This is the upper half of a controller case worn on the forearm, part of a powered hand prosthesis.

Datum: middle of the case's hand end, on the parting plane. X runs to the elbow, Z away from the arm.

- The lower half is 76 × 37 mm with 3 mm corners. Its side rails, 1.5 mm thick, rise to Z 3 from X 3 to 63.
- Circuit board: top at Z 2. Screws of 2.2 mm come up through it at X 19 and 58, Y ±13, and reach Z 6.4.
- Loose push button at X 9.5, Y −11: 4.6 mm diameter, top at Z 10.4, with a 6.8 mm flange up to Z 7.3. A table top must not press it.
- Light pipe, 2 mm, at X 9.5, Y 11, from Z 3.5 outward.
- Cable collar at the hand end: neck 26 × 8 mm, with a flange 1.85 mm inside.
- A 2.8 mm battery lead enters each side at X 71, Z 4.5, and lies on a tongue of the lower half, 2.5 mm wide, that rises to Z 3.1.
- 150 a year.

The button decides the height. With the lid's top at Z 11 it lies 0.6 mm below the surface, so a table can't press it. A dish, 10 mm across and 1.3 mm deep, lets a fingertip in. Under the dish, a boss ends 0.25 mm above the button's flange and keeps the loose button in.

I print the lid in PA12 powder, dyed dark grey, with 1.5 mm walls. That wall also fits the 1.85 mm groove between the collar's body and flange, so closing the lid traps the collar without a screw.

Four 5 mm bosses press the board down on the lower half. The screws cut 4.4 mm of thread in them, and one set of screws holds both lid and board. The slots for collar, rails and battery leads all open at the parting plane, so the lid drops over finished wiring. The outer top edge is rounded by 2 mm for sleeves.

CAD program (build123d, mm):

```python
"""Case lid. The origin lies 4.5 mm above the brief's datum, and X runs to the hand: X and Y have the opposite sign to the brief's."""

from build123d import *

NECK = (26, 8)
CASE_L, CASE_W, CASE_H, CASE_WALL, CASE_FLOOR = 76, 37, 13, 1.5, 2
CASE_SPLIT = CASE_FLOOR - CASE_H / 2
CASE_SCREWS = [(x, y) for x in (-19, -58) for y in (-13, 13)]
BOARD, BOARD_AT = (70.4, 32.4, 1), (-38.8, -3.5)
BUTTON, BUTTON_D, SWITCH_H, LAMP, PIPE_D = (-9.5, 11), 4.6, 4.3, (-9.5, -11), 2
BOARD_TOP = BOARD_AT[1] + BOARD[2]
BUTTON_Z = BOARD_TOP + SWITCH_H
BUTTON_FLANGE, BUTTON_PLAY = 1, 0.25
DISH_D = 10
DISH_DEPTH = 1.3
ROD_X = (-63, -3)
RAIL_TOP = -1.5
HINGE_WIRE_X = -71
HINGE_WIRE_D = 2.8
SIDES = {"Ulnar": 1, "Radial": -1}
LOW = (Align.CENTER, Align.CENTER, Align.MIN)
HIGH = (Align.CENTER, Align.CENTER, Align.MAX)
CUT = Mode.SUBTRACT


def wide(width, middle=0):
    return middle - width / 2, middle + width / 2


def slab(xs, ys, zs, mode=Mode.ADD):
    with Locations((sum(xs) / 2, sum(ys) / 2, sum(zs) / 2)):
        Box(*(abs(b - a) for a, b in (xs, ys, zs)), mode=mode)


def cross_round(x, z, d, length=40, mode=CUT):
    """A hole or boss along Y."""
    with Locations((x, 0, z)):
        Cylinder(d / 2, length, rotation=(90, 0, 0), mode=mode)


def uprights(points, d, z0, z1, mode=CUT):
    """Holes or bosses along Z."""
    with Locations(*[(x, y, min(z0, z1)) for x, y in points]):
        Cylinder(d / 2, abs(z1 - z0), align=LOW, mode=mode)


def case_plan(z, inset=0):
    with BuildSketch(Plane.XY.offset(z)) as plan:
        with Locations((-CASE_L / 2, 0)):
            RectangleRounded(CASE_L - 2 * inset, CASE_W - 2 * inset, max(3 - inset, 0.5))
    return plan.sketch


top = CASE_H / 2
with BuildPart() as lid:
    extrude(case_plan(CASE_SPLIT), top - CASE_SPLIT)
    fillet(lid.faces().sort_by(Axis.Z)[-1].edges(), 2)
    extrude(case_plan(CASE_SPLIT, CASE_WALL), top - CASE_WALL - CASE_SPLIT, mode=CUT)
    uprights(CASE_SCREWS, 5, BOARD_AT[1] + BOARD[2], top - 1, Mode.ADD)
    uprights(CASE_SCREWS, 1.75, CASE_SPLIT, 3)
    uprights([BUTTON], DISH_D, BUTTON_Z + BUTTON_FLANGE + BUTTON_PLAY, top - 1, Mode.ADD)
    uprights([BUTTON], BUTTON_D + 0.6, 0, top)
    with Locations((*BUTTON, top)):
        Cone(DISH_D / 2 - DISH_DEPTH, DISH_D / 2, DISH_DEPTH, align=HIGH, mode=CUT)
    uprights([LAMP], PIPE_D + 2.4, 2, top - 1, Mode.ADD)
    uprights([LAMP], PIPE_D + 0.3, 0, top)
    slab((-CASE_WALL - 1, 1), wide(NECK[0] + 0.5), (CASE_SPLIT, CASE_SPLIT + NECK[1] + 0.3), CUT)
    for s in SIDES.values():
        slab((ROD_X[0] - 0.3, ROD_X[1] + 0.3), wide(CASE_WALL + 1, s * (CASE_W - CASE_WALL) / 2), (CASE_SPLIT, RAIL_TOP + 0.3), CUT)
    cross_round(HINGE_WIRE_X, 0, HINGE_WIRE_D, 50)  # notches that clamp the battery leads
    slab(wide(HINGE_WIRE_D, HINGE_WIRE_X), wide(50), (CASE_SPLIT, 0), CUT)

result = lid.part
```
